- Window of a laser cutter's cabin: lets the operator watch the cut, and holds back scattered light of 1070 nm with an optical density of 6.
- It covers a steel frame's opening, 720 wide and 695 high with 8 mm corners.
- Held by double-sided foam tape only, 20 wide and 2 thick, laid round the opening on the inside.
- The frame's inner flanges leave 876 x 1001 for it.
- It sees stray reflections, smoke and cleaning cloths, never the direct beam at working distance.
- 10 a machine; 600 a year.

The optical density comes from dye in the sheet, so the pane is bought-in laser filter acrylic, rated for density 6 at 1070 nm, and only its outline is ours. Filter glass of this size would be heavier.

The tape asks for 20 of lap on every side, which makes the pane 760 x 735. That leaves 58 wide at each side for fingers when it is set in the frame. The corners have a radius of 8, so they don't start cracks.

At 5 mm it weighs 3.3 kg. Its 33 N hangs on about 58,000 mm² of tape, under 0.001 MPa. No holes are needed, and that matters, since a drilled acrylic sheet can crack at its screws and each hole would be a leak for light.

It is cut flat and needs no other work.

CAD program (FreeCAD, mm):

```python
"""Side pane."""

import FreeCAD as App
import Part
from FreeCAD import Vector

PANE_T = 5
SIDE_WINDOW = dict(light=720, z=(1165, 1860), lap=20)


def about(half, middle=0):
    return middle - half, middle + half


def slab(span, us, vs, radius):
    """A rectangle with round corners."""
    height = span[1] - span[0]
    box = Part.makeBox(us[1] - us[0], vs[1] - vs[0], height, Vector(us[0], vs[0], span[0]))
    corners = [e for e in box.Edges if e.BoundBox.ZLength > height / 2]
    return box.makeFillet(radius, corners)


def pane_outline(window, t):
    light, z, lap = window["light"], window["z"], window["lap"]
    return slab((0, t), about(light / 2 + lap), (z[0] - lap, z[1] + lap), 8)


window = SIDE_WINDOW

pane = pane_outline(window, PANE_T)

result = pane
Part.show(result)
```
